Behind a guide robot's tablet lies a face sheet, 504 mm wide and 148 mm high, leaning 42° from upright. Design the right half of the housing that closes the space between this sheet and the chest. A mirrored half meets it at the centre plane.

Datum: the middle of the sheet's back.
- The chest is an upright flat, 169 mm behind.
- The belly cover ends level, 143 mm below. It is 152 mm out at the chest. Its sides run about 22 mm forward, and from there its front comes, in a curve of about 178 mm radius, to 62 mm behind the datum.
- A steel arm, 4 mm thick and 80 to 84 mm out, crosses the chest's flat from 77 to 135 mm below.
- A card reader, 52 × 88 mm and 16 mm deep, sits in the sheet 220 mm out, with its plug behind.
- Four ABS blocks, glued into each half 100 and 144 mm out and 52 mm up and down the sheet's slope, take M4 screws through the sheet.

The arm carries the tablet, so the housing takes only hands and knocks. 100 robots a year.

The housing is a deep, light cover, and each half is printed in ABS with a 3 mm wall. At about 252 × 148 × 217 mm it fits a 300 mm printer, and 100 robots a year need no tool. It is printed standing on its open mouth: apart from the rounded ridge, no wall then lies flatter than 42°, so it needs little support. Top, bottom and end walls lean in by about 3°, so from the front they hide behind the face sheet. Outer edges have an 8 mm radius, which is kind to hands.

Forming from 3 mm sheet would take one tool for both halves, but the draw is too deep. The body reaches 217 mm back from a mouth 148 mm high, and the two halves have about 263,000 mm² of wall over a mouth of 74,600 mm², or 3.5 times as much. A 3 mm sheet would thin to about 0.9 mm on average, and further in the corners.

At the wing's end the body is about 77 mm deep along its upper edge and 38 mm along its lower one: room for the reader and its plug, while the wing looks thin from the front. Inward it deepens to meet the chest's flat and the belly cover's level edge, with a gap of about 0.5 mm to the flat and, all along the cover's curved front, to the edge. For that the chin's lower corner lies 130 mm out, so the underside stays level until it has passed the curve. With the corner 36 mm out it would rise too soon, and the gap would widen to about 6.6 mm some 115 mm out.

An opening, about 67 mm high on the upright rear wall and reaching 90 mm out, lets the arm through with at least 2 mm above and below. The half stops 0.2 mm from the centre plane and 0.1 mm from the face sheet.

The part in build123d (millimetres):

```python
"""Right console.

The origin is the middle of the face sheet's back. The axes lean with the sheet: x runs to the robot's left,
y up the sheet's slope, and z square out of its front. The chest's upright flat is therefore at a slant here.
"""

import math
from functools import cache
from build123d import *

def tan(angle):
    return math.tan(math.radians(angle))


WALL = 3  # the same all over
SEAM = 0.2  # each half shell ends this far short of its parting plane
PLAY = 0.1  # between a face and what lies against it
CHEST_FLAT = -125
SHIELD_HALF = 152
TABLET_AT, TABLET_LEAN = (0, -316, 991), 42
TABLET_T = 26
CONSOLE_SIZE, CONSOLE_FACE_T, CONSOLE_Z, CONSOLE_CHIN, WING_DEPTHS = (504, 148), 4, 828, (130, -234), (75, 40)  # the chin stays level past the belly cover's curved front
CONSOLE_EDGE, CONSOLE_DRAFT = 8, 3
ARM_WAY = (180, 50)
ARM_WAY_Y = 33
HIGH = (Align.CENTER, Align.CENTER, Align.MAX)
TABLET = Pos(TABLET_AT) * Rot(90 - TABLET_LEAN, 0, 0)
CONSOLE = TABLET * Pos(0, 0, -TABLET_T - PLAY - CONSOLE_FACE_T)


def point(frame, x=0, y=0, z=0):
    return (frame * Pos(x, y, z)).position


def way(frame, x=0, y=0, z=0):
    return point(frame, x, y, z) - frame.position


def shell(body, low, high, wall=WALL):
    """A body's wall between two corners of a box, before any opening is cut."""
    with BuildPart() as formed:
        with Locations(low):
            Box(*(b - a for a, b in zip(low, high)), align=Align.MIN)
        add(body(), mode=Mode.INTERSECT)
        add(body(wall), mode=Mode.SUBTRACT)
    return formed.part


def window(size, x=0, y=0, corner=6):
    with BuildSketch() as opening:
        with Locations((x, y)):
            RectangleRounded(*size, corner)
    return opening.sketch


@cache
def console_body(wall=0):
    """Two wings that thin toward their tips, over a chin that meets the belly cover."""
    half, slope = CONSOLE_SIZE[0] / 2, CONSOLE_SIZE[1] / 2
    upright = CONSOLE.inverse()
    low, chin, root = Vector(half, -slope), point(upright, *CONSOLE_CHIN, CONSOLE_Z), point(upright, SHIELD_HALF + 4, CHEST_FLAT - 0.5, CONSOLE_Z)
    fall = Vector(0, chin.Y - low.Y, chin.Z).normalized()
    tip, lip = (low + fall * (depth - CONSOLE_FACE_T) for depth in WING_DEPTHS)
    facets = [Plane(low, z_dir=fall.cross(Vector(1, 0))),
              Plane(low, z_dir=(1, 0, -tan(CONSOLE_DRAFT))),
              Plane((0, slope), z_dir=(0, 1, -tan(CONSOLE_DRAFT))),
              Plane(root, z_dir=way(upright, y=1)),
              Plane(root, z_dir=way(upright, z=-1)),
              Plane(tip, z_dir=(root - tip).cross(Vector(0, 1))),
              Plane(lip, z_dir=(chin - lip).cross(root - lip))]
    with BuildPart() as body:
        with Locations((0, 0, 20)):
            Box(600, 300, 300, align=HIGH)
        for facet in facets:
            split(bisect_by=facet.offset(-CONSOLE_EDGE), keep=Keep.BOTTOM)
        mirror(about=Plane.YZ, mode=Mode.INTERSECT)
        offset(amount=CONSOLE_EDGE - wall, kind=Kind.ARC)
    return body.part


def console_blank():
    return shell(console_body, (SEAM, -300, -300), (300, 300, -PLAY))


@cache
def make_left_console():
    with BuildPart() as console:
        add(console_blank())
        extrude(window(ARM_WAY, 0, ARM_WAY_Y, 8), -300, mode=Mode.SUBTRACT)
    return console.part


piece = make_left_console()

with BuildPart() as other:
    mirror(piece, Plane.YZ)

result = other.part
```
